I need the fitting that holds one end of a swinging drawer handle, 1,600 a year.

The handle's end is 5 mm brass wire, which has to turn freely and stay clear of the lacquered front. The fitting passes through a 4.5 mm hole in cedar, with 14.5 mm of wood between two washers. Each washer is brass, 14 across and 1.2 thick, with a slot 4.4 by 2.9. The outer one lies on the front's face. The inner one lies in a round seat 3.5 deep, and nothing may stand above the seat's rim, because cloth is kept in the drawer.

A tug at one end of the handle can put nearly the whole 50 N on one fitting, straight out from the front. It must not work loose or turn in the wood over years of use.

A strip folded round the wire does the job in one piece, with no thread to loosen. It is C260 brass, 1.2 × 4 mm, laser-cut and formed over a mandrel, ductile enough to be bent again at fitting.

The eye has a 5.4 mm bore. The two legs lie together as 4 × 2.5 mm, which is 4.7 across the corners, so they bite in the 4.5 mm hole and cannot turn.

Inside, the legs are hammered apart over the washer, 6° past square, so that their tips bear too. They stand 1.6 mm above the washer, and the seat has 2.3. They reach 6.2 mm from the centre, within the washer's 7.

At 50 N each half of the eye carries 25 N. Even on the full 3.3 mm lever to the eye's side, that bends the strip at 86 N/mm². The clinch itself should be pull-tested.

CAD program (CadQuery, mm):

```python
"""Split pin. The eye's axis is z. The legs point along -x, and are bent back inside the front."""

from math import cos, radians, sin, sqrt
import cadquery as cq

FRONT_T = 18
WASHER_SUNK = 3.5
STRIP_T, STRIP_W, STRIP_R, EYE_R, NECK_ANGLE, LEG_GAP, OVERBEND = 1.2, 4, 1, 2.7, 45, 0.1, 6
LEG_Y, BEND_R, LOOP_R = (LEG_GAP + STRIP_T) / 2, STRIP_R + STRIP_T / 2, EYE_R + STRIP_T / 2  # on the strip's middle line
NECK_SIN, NECK_COS = sin(radians(NECK_ANGLE)), cos(radians(NECK_ANGLE))
NECK_L = ((LOOP_R + BEND_R) * NECK_COS - BEND_R - LEG_Y) / NECK_SIN
SLOT_PLAY = 0.2  # a side
SEAT = sqrt(STRIP_R ** 2 - (STRIP_R - SLOT_PLAY) ** 2)  # neck and heel sink into the slots until they bear on the washers
LEG_BACK = (STRIP_R * cos(radians(OVERBEND)) - SEAT) / sin(radians(OVERBEND))  # bent past square, until the tip bears too
SHANK_L, CLINCH_L = FRONT_T - WASHER_SUNK + 2 * (STRIP_T - SEAT), radians(90 + OVERBEND) * BEND_R + LEG_BACK
bent_back = True

LEG_L = SHANK_L if bent_back else SHANK_L + CLINCH_L
OUTER_R = STRIP_R + STRIP_T  # outside of the bends
EYE = (0, 0)
NECK = (-(LOOP_R + BEND_R) * NECK_SIN - NECK_L * NECK_COS, LEG_Y + BEND_R)  # centre of the neck's bend
HEEL = (NECK[0] - SHANK_L, NECK[1])  # centre of the heel's bend


def on_arc(centre, radius, angle):
    """The point of an arc at an angle in degrees."""
    return centre[0] + radius * cos(radians(angle)), centre[1] + radius * sin(radians(angle))


# half of the eye, the neck and a straight leg
half = (
    cq.Workplane("XY")
    .moveTo(EYE_R, 0)
    .threePointArc(on_arc(EYE, EYE_R, (90 + NECK_ANGLE) / 2), on_arc(EYE, EYE_R, 90 + NECK_ANGLE))
    .lineTo(*on_arc(NECK, OUTER_R, NECK_ANGLE - 90))
    .tangentArcPoint(on_arc(NECK, OUTER_R, -90), relative=False)
    .line(-LEG_L, 0)
    .line(0, STRIP_T)
    .lineTo(*on_arc(NECK, STRIP_R, -90))
    .tangentArcPoint(on_arc(NECK, STRIP_R, NECK_ANGLE - 90), relative=False)
    .lineTo(*on_arc(EYE, EYE_R + STRIP_T, 90 + NECK_ANGLE))
    .tangentArcPoint((EYE_R + STRIP_T, 0), relative=False)
    .close()
    .extrude(STRIP_W / 2, both=True)
)

if bent_back:
    heel_end = -180 - OVERBEND
    back_x, back_y = LEG_BACK * sin(radians(OVERBEND)), LEG_BACK * cos(radians(OVERBEND))
    heel = (
        cq.Workplane("XY")
        .moveTo(*on_arc(HEEL, OUTER_R, heel_end))
        .line(back_x, back_y)
        .line(STRIP_T * cos(radians(OVERBEND)), -STRIP_T * sin(radians(OVERBEND)))
        .line(-back_x, -back_y)
        .tangentArcPoint(on_arc(HEEL, STRIP_R, -90), relative=False)
        .lineTo(*on_arc(HEEL, OUTER_R, -90))
        .threePointArc(on_arc(HEEL, OUTER_R, (heel_end - 90) / 2), on_arc(HEEL, OUTER_R, heel_end))
        .close()
        .extrude(STRIP_W / 2, both=True)
    )
    half = half.union(heel)

pin = half.union(half.mirror("XZ"))

result = pin
```
